An operator charges a breaker by pulling a lever that swings on a 12 mm shaft, and this piece gives the hand something to hold and covers the ratchet beside it. Inside the lever is a 4 mm steel arm; from the shaft's axis (y rearward, z up) it has 4 mm screw holes at (-63.5, 112) and (-59, 71) and ends 144 mm up, while outward from its outer face a ratchet of 34 mm radius reaches 4.5 mm, a pawl stud's 11 mm head at (-24.5, 42.4) reaches 7.1 mm, and a collar on the shaft limits everything at 17.5 mm. Round the shaft the arm has a radius of 38 mm, and behind it a fixed screw head, level with the arm, comes within 44.1 mm of the shaft's axis. The hand pulls about 150 mm from the shaft, at worst with 250 N; 20,000 are needed a year, for dry indoor use.

I make a shell, open toward the arm, injection moulded in glass-filled PA6. It is 22 mm deep with 2.5 mm walls and 1° of draft, so it comes off a plain core.

Its round hub has a radius of 43 mm, 40.5 inside, and clears the ratchet's 34 and the arm's 38. Outside it passes the fixed screw head by 1.1 mm; a radius of 44 mm would leave only 0.1 mm, which its play on the shaft can use up. The outer face ends 17 mm from the arm, inside the collar's limit. The top reaches beyond the steel to make room for the hand.

Ribs 1.5 mm thick cross the shell. Three rest on the arm, and the fourth stiffens the part above it.

Two bosses take tapping screws through the arm, 9 mm deep. A pull of 250 N at 150 mm turns the grip about the shaft with 37.5 N m. If the upper screw, 129 mm from the axis, holds that alone, it takes about 290 N and presses on its boss with 9 MPa. The boss stands 14.5 mm high and is 8.2 mm thick at its foot, where the same force bends it with about 80 MPa. PA6 with 30% glass bears about 110 MPa when moist, so the boss holds, 1.4 times over. A third boss runs on the shaft with 0.2 to 0.5 mm of clearance, so the hub stays centred without binding.

The model, in FreeCAD:

```python
"""Handle grip. A ribbed shell, open toward the mechanism, that covers arm, pawl and ratchet.
Drawn with x rearward, y up and z outward: the open rim lies at z = 0, the arm's outer face at z = 5.
The shaft's axis stands at MAIN until the last step brings it to the origin."""

import FreeCAD as App
import Part
from FreeCAD import Vector
from math import acos, atan2, cos, degrees, dist, radians, sin, sqrt, tan


def polar(centre, radius, angle):
    return centre[0] + radius * cos(radians(angle)), centre[1] + radius * sin(radians(angle))


def bearing(a, b):
    return degrees(atan2(b[1] - a[1], b[0] - a[0]))


PLAY = 0.2  # between hub boss and ratchet, and round the shaft at the outer face
DRAFT, CORNER = 0.5, 0.8  # draft of the holes in degrees, and the radius of the inside corners at the floor
MAIN = (-51, 79)
MAIN_D = 12
PAWL_T = 4
GRIP_X, GRIP_WIDE, ARM_X, ARM_T, OUTER_RATCHET_X = 57, 22, 58, 4, 62.5
GRIP_HUB, GRIP_WALL, GRIP_BOSSES, GRIP_SCREWS = 43, 2.5, (17, 7.5), [(-114.5, 191), (-110, 150)]  # the hub turns past a fixed screw head at 44.1; bosses of the shaft and of the screws
GRIP_OUTLINE = [(*MAIN, GRIP_HUB), (-80, 176, -24), (-114, 243, 5), (-116, 243, 5), (-64, 192, 60), (-101, 138, 20)]
GRIP_RIB_T, GRIP_RIBS = 1.5, (164, 178, 204, 225)  # their heights: the last stands above the arm, the others lie on it
GRIP_DRAFT, RIB_ROUND = 1, 1.5  # degrees, and the radius where ribs meet the wall
LID_PILOT = (2.9, 12)


def normal(a, b):
    """The direction, in degrees, that the tangent from circle a to circle b faces."""
    return bearing(a, b) - degrees(acos((a[2] - b[2]) / dist(a[:2], b[:2])))


def arc(centre, radius, start, end, z):
    return Part.Arc(*(Vector(*polar(centre, radius, start + (end - start) * share), z) for share in (0, 0.5, 1))).toShape()


def lobes(circles, z):
    """A lever's outline: tangents from circle to circle (u, v, radius), anticlockwise. A negative radius is a hollow."""
    normals = [normal(a, b) for a, b in zip(circles, circles[1:] + circles[:1])]
    edges = []
    for k, here in enumerate(circles):
        after, start, end = circles[(k + 1) % len(circles)], normals[k - 1], normals[k]
        sweep_angle = (end - start) % 360 if here[2] > 0 else -((start - end) % 360)
        edges.append(arc(here, here[2], start, start + sweep_angle, z))
        edges.append(Part.makeLine(Vector(*polar(here, here[2], end), z), Vector(*polar(after, after[2], end), z)))
    return Part.Wire(edges)


def taper(z):
    """How far the drafted walls have moved in at height z."""
    return z * tan(radians(GRIP_DRAFT))


def drafted(circles, depth):
    """A prism from the open side up, which narrows by the draft on its way."""
    return Part.makeLoft([lobes([(u, v, r - taper(z)) for u, v, r in circles], z) for z in (0, depth)], True, True)


def round_end(shape, z, radius):
    """Rounds all edges that lie at height z, the far end of the shape."""
    return shape.makeFillet(radius, [e for e in shape.Edges if e.BoundBox.ZMin > z - 0.01])


floor = GRIP_WIDE - GRIP_WALL
hub, screw_boss = GRIP_BOSSES
arm_seat, hub_seat = ARM_X + ARM_T - GRIP_X, OUTER_RATCHET_X + PAWL_T + PLAY - GRIP_X
inside = [(u, v, r - GRIP_WALL) for u, v, r in GRIP_OUTLINE]
shaft_end, hollow, tip_front, tip_back, back, heel = inside


def rib_corner(v, a, b):
    """Centre (u, v) of a rib's corner round against the wall from circle a to circle b, and the direction of the wall."""
    way = normal(a, b)
    if a[2] < 0 and v < a[1] + (a[2] - RIB_ROUND) * sin(radians(way)):  # it touches the hollow itself
        u = a[0] - sqrt((a[2] - RIB_ROUND) ** 2 - (v - a[1]) ** 2)
        return u, v, bearing((u, v), a)
    u = a[0] + (a[2] - RIB_ROUND - (v - a[1]) * sin(radians(way))) / cos(radians(way))
    return u, v, way % 360


def front_corner(v):
    return rib_corner(v, hollow, tip_front)


def back_corner(v):
    return rib_corner(v, tip_back, back) if v > back[1] else rib_corner(v, back, heel)


def rib_outline(height, z):
    """A rib with its rounded roots, which reaches a little into the walls."""
    below, above = height - GRIP_RIB_T / 2 - RIB_ROUND, height + GRIP_RIB_T / 2 + RIB_ROUND
    corners = [front_corner(below), front_corner(above), back_corner(above), back_corner(below)]
    turns = [(90, corners[0][2]), (corners[1][2], -90), (270, corners[2][2]), (corners[3][2], 90)]
    radius = RIB_ROUND - taper(z)
    starts = [Vector(*polar(c, radius, t[0]), z) for c, t in zip(corners, turns)]
    ends = [Vector(*polar(c, radius, t[1]), z) for c, t in zip(corners, turns)]
    outer = [Vector(*polar(c, 2 * RIB_ROUND, c[2]), z) for c in corners]
    arcs = [arc(c, radius, *t, z) for c, t in zip(corners, turns)]
    edges = [arcs[0]] + Part.makePolygon([ends[0], outer[0], outer[1], starts[1]]).Edges
    edges += [arcs[1], Part.makeLine(ends[1], starts[2])]
    edges += [arcs[2]] + Part.makePolygon([ends[2], outer[2], outer[3], starts[3]]).Edges
    edges += [arcs[3], Part.makeLine(ends[3], starts[0])]
    return Part.Wire(edges)


def boss(diameter, centre, seat):
    """A boss from its seat to beyond the floor, which widens by the draft."""
    top = floor + 1
    return Part.makeCone(diameter / 2 + taper(seat), diameter / 2 + taper(top), top - seat, Vector(*centre, seat))


# the room of the mechanism, up to the last rib
below = GRIP_RIBS[-1] - GRIP_RIB_T / 2 - RIB_ROUND
ends = [(*corner(below)[:2], RIB_ROUND) for corner in (front_corner, back_corner)]
room = drafted([shaft_end, hollow, *ends, back, heel], floor)
for height in GRIP_RIBS[:-1]:
    room = room.cut(Part.makeLoft([rib_outline(height, z) for z in (arm_seat, floor + 1)], True, True))
room = room.cut(boss(hub, MAIN, hub_seat))
for screw in GRIP_SCREWS:
    room = room.cut(boss(screw_boss, screw, arm_seat))
room = round_end(room, floor, CORNER)

# the bay beyond the last rib
above = GRIP_RIBS[-1] + GRIP_RIB_T / 2 + RIB_ROUND
front, rear = [(*corner(above)[:2], RIB_ROUND) for corner in (front_corner, back_corner)]
tip = round_end(drafted([front, tip_front, tip_back, rear], floor), floor, CORNER)

grip = round_end(drafted(GRIP_OUTLINE, GRIP_WIDE), GRIP_WIDE, GRIP_WALL)
grip = grip.cut(room).cut(tip)

# pilot holes of the screws, and the hole of the shaft
depth = floor - arm_seat
for screw in GRIP_SCREWS:
    pilot = LID_PILOT[0] / 2
    grip = grip.cut(Part.makeCone(pilot, pilot - depth * tan(radians(DRAFT)), depth, Vector(*screw, arm_seat)))
bore = MAIN_D / 2 + PLAY
grip = grip.cut(Part.makeCone(bore - GRIP_WIDE * tan(radians(DRAFT)), bore, GRIP_WIDE, Vector(*MAIN, 0)))

# drawn in the side view and brought to its own pivot
result = grip.translated(Vector(-MAIN[0], -MAIN[1], 0))
Part.show(result)
```
